Rollers and their bearings along the rear edge of a conveyor need a cover, 565 mm from seam to seam, at a spot where a machine post stands in the way. Take the cover's centre, its rear face and its top as datums. The post is 82.55 mm square; its centre lies 149.5 mm towards the conveyor's infeed end, and its rear face 10.7 mm in from the cover's. The conveyor is pushed rearwards onto the post with the cover already on. Two M5 threads in the side frame are 237.5 mm either side of centre, 100 mm down. A plastic carton guide hangs on the cover's inner edge, 168 mm from the rear face, by four M5 screws at 120 mm pitch, 11 mm down, the last of them 194.5 mm towards the infeed end. The rollers' tops are 23 mm down. Twenty a year.

The post has to enter from behind, so the notch is open through the rear skirt as well as the top. It is 88 mm wide and 96.3 mm deep, which leaves about 3 mm round the post. Some 72 mm of top remains in front of it and joins the two ends.

The cover is folded from 1.52 mm sheet steel: a skirt of 146 mm over the side frame, a top of 168 mm and an inner lip of 19 mm. The lip stiffens the free edge, carries the four guide screws, and ends 4 mm above the rollers. The notch cuts the skirt in two, and each part keeps one of the fixing holes. These are 6.6 mm for M5 screws, to take up welding errors in the frame.

At 564 mm the cover leaves half a millimetre to each seam. Outline, notch and holes are laser cut flat, then two folds and powder coating finish it.

The model, in CadQuery:

```python
"""Notched cover."""

import cadquery as cq

SHEET = 1.52
CLEAR = {4: 4.5, 5: 5.5, 6: 6.6, 8: 9, 10: 11, 12: 14}  # ISO 273 medium, except M12, which has 13.5 there
POST = 82.55
SPAN = 1600
BED_Y = 1321
BED_W = 662
COVER_TOP = 671
BED_CUT = (516, 604)  # the rear side is parted at the post
SIDE_Z = 571
COVER_SEAMS, COVER_W, COVER_SKIRT, COVER_LIP, COVER_SCREW = (128, 693), 168, 146, 19, 45
LANE_X = 225
LANE_Z = 660
LANE_SCREWS = range(20, 400, 120)
BOTH = (-1, 1)

COVER_LINE = [
    (0, -COVER_SKIRT),
    (0, 0),
    (COVER_W, 0),
    (COVER_W, -COVER_LIP),
    (COVER_W - SHEET, -COVER_LIP),
    (COVER_W - SHEET, -SHEET),
    (SHEET, -SHEET),
    (SHEET, -COVER_SKIRT),
]
COVER_X = sum(COVER_SEAMS) / 2
BED_BACK = BED_Y + BED_W / 2

half = (COVER_SEAMS[1] - COVER_SEAMS[0]) / 2

# Sheet along X, folded with an inner radius of one thickness
cover = cq.Workplane("YZ").polyline(COVER_LINE).close().extrude(half - 0.5, both=True)
cover = cover.edges("|X").edges(">Z").fillet(2 * SHEET)
cover = cover.edges("|X").edges(
    cq.selectors.BoxSelector((-1, SHEET / 2, -1.5 * SHEET), (1, COVER_W - SHEET / 2, -SHEET / 2))
).fillet(SHEET)

cover_holes = (
    cq.Workplane("XZ")
    .pushPoints([(s * (half - COVER_SCREW), SIDE_Z - COVER_TOP) for s in BOTH])
    .circle(CLEAR[6] / 2)
    .extrude(-SHEET)
)

lane_holes = (
    cq.Workplane("XZ", origin=(0, COVER_W, 0))
    .pushPoints([(COVER_X - LANE_X - s, LANE_Z - COVER_TOP) for s in LANE_SCREWS])
    .circle(CLEAR[5] / 2)
    .extrude(SHEET)
)

notch = cq.Workplane("XY").box(
    BED_CUT[1] - BED_CUT[0],
    BED_BACK - SPAN + POST / 2 + 3,
    COVER_SKIRT,
    centered=False,
).translate((COVER_X - BED_CUT[1], 0, -COVER_SKIRT))

result = cover.cut(cover_holes).cut(lane_holes).cut(notch)
```
